An arm exoskeleton lifts the wearer's upper arm from below. This is the rigid support between the metal arm member and the padded limb.

Datum: the flat face on the member, 46 mm wide; angles run round the limb from that face toward its underside.
- The limb is 94 mm thick, its axis 72 mm from the face.
- Four M4 screws, at 18 mm along and 18.5 mm across from the centre, enter the member.
- A 5 mm foam liner lies on the limb.
- Under the liner, from 62 to 118 degrees, floats a plate 1.5 mm thick and 56 mm long. It must stay 1 mm clear of the support.
- The plate rests on a sensor at 90 degrees, 14 mm across and 1.5 mm high, with a 2 mm lead.
- Lift: up to 200 N at the underside.
- The limb goes in from the front, and a strap closes it.
- Ten a year.

The lift should bear on the support and not on the strap, so the shell curls under the limb, from -30 to 125 degrees, and stays open in front. At ten a year such a shape is printed, in PETG. It stands on one end, so that the layers run round the limb and bending pulls along them.

The shell is 62 mm long and 8 mm thick, with an inner radius of 52 mm for limb and foam. A recess 2.5 mm deep gives the floating plate its 1 mm of clearance, and a shallow pocket holds the sensor. Grooves lead its wire out at either end. The recess leaves 5.5 mm of wall; there 200 N on a 29 mm lever gives about 18 MPa, under half of what PETG bears.

A solid back, 50 mm wide, joins the shell to the flat face. The screw heads sit 4 mm above that face in deep counterbores, far below the foam. A 22 x 9 mm window runs through the back.

The model, in CadQuery:

```python
"""Upper cuff."""

import math
import cadquery as cq

M4_CLEAR = 4.5
CASE_GAP = 14
CASE_IN = CASE_GAP / 2
LIMB_W = -82
CHANNEL_HALF = 23
KEEPER, CUFF_SCREW = (62, 2 * CHANNEL_HALF, 3), (18, 18.5)
UPPER_CUFF = (47, (0, -CASE_IN - KEEPER[2] - LIMB_W), 8, KEEPER[0], 50, (-30, 125))
LINER_T = 5
FILM_D = 14
FILM_T = 1.5
LEAD_GROOVE = (2.4, 2.8)
PLATE_T = 1.5
PLATE_GAP = 1
RECESS_ARC = (60, 120)

CUFF_SPOTS = [(x * CUFF_SCREW[0], y * CUFF_SCREW[1]) for x in (-1, 1) for y in (-1, 1)]


def around(middle, radius, angle):
    """A point round a limb, its angle counted from the cuff's back toward the underside."""
    a = math.radians(-90 - angle)
    return (middle[0] + radius * math.cos(a), middle[1] + radius * math.sin(a))


def curl(middle, inner, outer, reach, long, round_ends=False):
    """A curved strip round a limb, with flat or round ends."""
    start, end = reach
    half = (start + end) / 2
    strip = (
        cq.Workplane("YZ")
        .moveTo(*around(middle, inner, start))
        .threePointArc(around(middle, inner, half), around(middle, inner, end))
    )
    if round_ends:
        strip = strip.tangentArcPoint(around(middle, outer, end), relative=False)
    else:
        strip = strip.lineTo(*around(middle, outer, end))
    strip = strip.threePointArc(around(middle, outer, half), around(middle, outer, start))
    if round_ends:
        strip = strip.tangentArcPoint(around(middle, inner, start), relative=False)
    return strip.close().extrude(long / 2, both=True)


def underside(limb, middle):
    """Where the limb's weight and the lift meet in a cuff, between pressure plate and sensor."""
    return (0, middle[0] - limb - LINER_T - PLATE_T, middle[1])


def cuff(limb, middle, wall, long, back, reach):
    """A shell that curls under the limb: y forward, z from its flat back. The film sensor lies in its underside, in the pressure plate's recess, and its lead leaves by a groove at either end."""
    inner = limb + LINER_T
    outer = inner + wall
    corner = (0, -back / 2, middle[1] - math.sqrt(outer**2 - (middle[0] + back / 2) ** 2))
    spot = underside(limb, middle)

    bore = cq.Workplane("YZ").center(*middle).circle(inner + wall / 2).extrude(long, both=True)
    film = cq.Workplane("XZ", origin=spot).circle(FILM_D / 2 + 0.3).extrude(FILM_T, both=True)
    grooves = (
        cq.Workplane("XY", origin=spot)
        .rarray(long + FILM_D, 1, 2, 1)
        .box(long, 2 * LEAD_GROOVE[1], LEAD_GROOVE[0])
    )
    return (
        cq.Workplane("XY")
        .box(long, back, middle[1], centered=(True, True, False))
        .cut(bore)
        .union(curl(middle, inner, outer, reach, long, round_ends=True))
        .edges(cq.selectors.NearestToPointSelector(corner))
        .fillet(10)
        .cut(curl(middle, inner - 1, inner + PLATE_T + PLATE_GAP, RECESS_ARC, 2 * long))
        .cut(film)
        .cut(grooves)
    )


CUFF_SINK, CUFF_WINDOW = 4, (22, 9)

window = (
    cq.Workplane("XY", origin=(0, 0, 3))
    .box(2 * KEEPER[0], *CUFF_WINDOW, centered=(True, True, False))
    .edges("|X")
    .fillet(3)
)

shell = (
    cuff(*UPPER_CUFF)
    .cut(window)
    .copyWorkplane(cq.Workplane("XY", origin=(0, 0, UPPER_CUFF[1][1])))
    .pushPoints(CUFF_SPOTS)
    .cboreHole(M4_CLEAR, 8.2, UPPER_CUFF[1][1] - CUFF_SINK)
)

result = shell
```
